Design the outer skin on the rider's right of a cockpit that rises and falls against a fixed torso. x runs outward from the centreline, y rearward, z up.

A flat inner panel's outer face is at x 305. M6 studs end at x 392 (y 44, z 1,360 and 1,540) and x 376 (y 44, z 1,960). The roof begins at about z 2,156. Behind, the fixed torso comes no nearer than y 86. In front, a hand pod that rides with the cockpit stands out to x 398; its rear outline runs, in y and z, from (−292, 1,251) to (−160, 1,396) and on to (−250, 1,550). Under the pod a console, its top at z 1,250, stands out to x 396 as far back as y −140.

Below, the fixed hip's side wall has its inner face at x 390. Its upper edge climbs from z 1,146 at y −90 to z 1,250 at y 86. The cockpit travels from 5 mm below to 105 mm above the position given here, and no opening may appear at the hip.

A gun arm sweeps past at x 420. Two light covers, 10 mm thick, will be bonded on near (−96, 1,550) and (−108, 1,720) in y and z, with leads from inside. Only knocks load it. 50 a year.

This is a shell over 1.1 m tall, needed 50 times a year, so it's vacuum formed from 4 mm ABS on one mould. Its faceted bosses have sloped sides and rounded edges, and it draws straight outward from the rim at x 305.

The lower end is a skirt that telescopes into the hip. Its face is at x 386, 4 mm inside the hip's wall. The bottom edge slopes from z 1,028 in front to 1,114 behind, like the hip's edge, so at full height it still ends below that edge. The shell's rear edge stops just short of y 81, a good 5 mm from the torso at its nearest.

The front edge is notched round the pod and passes 5 mm over the console. But at the notch's lower end, near y −272 and z 1,272, the rim as drawn touches the pod. Before the mould is made, the lower boss's front corners must move back 3 mm, from y −280 and −260 to −277 and −257, which opens a gap of about 2 mm.

The boss under the upper light is the furthest out, at x 404. With its cover that makes 414, 6 mm inside the arm's sweep.

Three 10 mm holes over the studs give M6 screws 2 mm of float each way. Two 8 mm holes pass the lamp leads.

The model, in CadQuery:

```python
"""Cockpit side right. The result's x runs forward (the brief's -y), its y is the brief's z, and its z runs outward from the brief's x 305."""

import cadquery as cq


def level(x, *points):
    """Points (y, z) at one x."""
    return [(x, *p) for p in points]


WALL = 4
EDGE = 10  # radius on the facets' edges
BOND = 0.12
TRIM = 14  # the form runs on at least this far below the rim
FLOAT = 10  # a shell's hole for M6: 2 mm of float each way for welded studs and shrinkage, under an 18 mm washer


def outline(points, normal):
    """The convex polygon around coplanar points, counterclockwise about normal."""
    ring = [min(points, key=lambda p: p.toTuple())]
    while True:
        a = ring[-1]
        ahead = [
            q for q in points
            if q is not a and all((q - a).cross(r - a).dot(normal) > -1e-6 for r in points)
        ]
        b = max(ahead, key=lambda q: (q - a).Length)
        if b is ring[0]:
            return ring
        ring.append(b)


def convex_polyhedron(points):
    """The convex solid around points."""
    faces, seen = [], set()
    for i, a in enumerate(points):
        for j, b in enumerate(points[:i]):
            for c in points[:j]:
                normal = (b - a).cross(c - a)
                if normal.Length < 1e-6:
                    continue
                normal = normal.normalized()
                heights = [(p - a).dot(normal) for p in points]
                if max(heights) > 1e-6:
                    if min(heights) < -1e-6:
                        continue  # points on both sides: not a face
                    normal = normal * -1
                flat = tuple(n for n, h in enumerate(heights) if abs(h) < 1e-6)
                if flat not in seen:
                    seen.add(flat)
                    ring = outline([points[n] for n in flat], normal)
                    faces.append(cq.Face.makeFromWires(cq.Wire.makePolygon(ring, close=True)))
    return cq.Solid.makeSolid(cq.Shell.makeShell(faces))


def facets(plane, corners, inset, radius=EDGE):
    """A faceted boss through its corners with rounded edges. From the corners on the rim it runs on below it."""
    xs, ys, zs = zip(*(plane.toLocalCoords(cq.Vector(*c)).toTuple() for c in corners))
    width, length = max(xs) - min(xs), max(ys) - min(ys)
    core = [
        cq.Vector(
            x + radius * (1 - 2 * (x - min(xs)) / width),
            y + radius * (1 - 2 * (y - min(ys)) / length),
            z - radius - TRIM * (1 - z / max(zs)),
        )
        for x, y, z in zip(xs, ys, zs)
    ]
    hollow = cq.Workplane(obj=convex_polyhedron(core)).shell(radius - inset)
    outer = max(hollow.val().Shells(), key=lambda s: s.Area())
    return cq.Workplane(obj=cq.Solid.makeSolid(outer))


def faceted(plane, bosses, inset):
    """The solid under the skin, or under the skin less inset."""
    whole = facets(plane, bosses[0], inset)
    for corners in bosses[1:]:
        whole = whole.union(facets(plane, corners, inset))
    return whole


LAMP_HOLE = 8
HIP_X = 394
SIDE, SIDE_X, SIDE_BACK = cq.Plane.named("YZ", origin=(305, 0, 0)), 396, 82
SIDE_LOWER = level(305, (-280, 1254), (-120, 1400), (SIDE_BACK, 1400), (SIDE_BACK, 1254)) + level(SIDE_X - 6, (-260, 1260), (-120, 1393), (76, 1393), (76, 1260))
SIDE_SKIRT = level(305, (-100, 1028), (-100, 1286), (80, 1286), (80, 1114)) + level(HIP_X - 2 * WALL, (-96, 1034), (-96, 1280), (74, 1280), (74, 1117))  # inside the hip
SIDE_SILL = level(305, (-84, 1300), (-238, 1552), (-176, 1690), (-60, 1730), (79, 1730), (79, 1290)) + level(SIDE_X, (-84, 1316), (-228, 1550), (-110, 1640), (72, 1660), (72, 1306))
SIDE_POST_Y = 44
SIDE_WAIST = level(305, (-160, 1600), (-130, 1900), (76, 1900), (76, 1600)) + level(SIDE_X + 8, (-146, 1610), (-124, 1830), (-40, 1850), (-40, 1610)) + level(384, (68, 1880), (68, 1610))
SIDE_SHOULDER = (level(305, (-150, 1790), (-196, 1900), (-186, 1990), (-90, 2040), (-26, 2156), (SIDE_BACK, 2156), (SIDE_BACK, 1790))
                 + level(360, (-172, 1904), (-164, 1978), (-12, 2148), (76, 2148)) + level(380, (-116, 1812), (-130, 1960), (-40, 2020), (72, 2020), (72, 1812)))
SIDE_SCREWS = [(SIDE_X, SIDE_POST_Y, 1360), (SIDE_X, SIDE_POST_Y, 1540), (380, SIDE_POST_Y, 1960)]
SIDE_LAMPS = [(SIDE_X, -96, 1550), (SIDE_X + 8, -108, 1720)]


def make_cockpit_side_left():
    """A shell with its rim on z = 0, drawn along +z."""
    bosses = [SIDE_LOWER, SIDE_SILL, SIDE_WAIST, SIDE_SHOULDER, SIDE_SKIRT]
    bounds = cq.Workplane("XY", origin=(0, 0, BOND)).rect(6000, 6000).extrude(1000)
    piece = faceted(SIDE, bosses, 0).intersect(bounds).cut(faceted(SIDE, bosses, WALL))
    for diameter, points in ((FLOAT, SIDE_SCREWS), (LAMP_HOLE, SIDE_LAMPS)):
        for point in points:
            center = SIDE.toLocalCoords(cq.Vector(*point)).toTuple()
            piece = piece.cut(cq.Workplane("XY", origin=center).circle(diameter / 2).extrude(2 * WALL, both=True))
    return piece


result = make_cockpit_side_left().mirror("YZ")
```
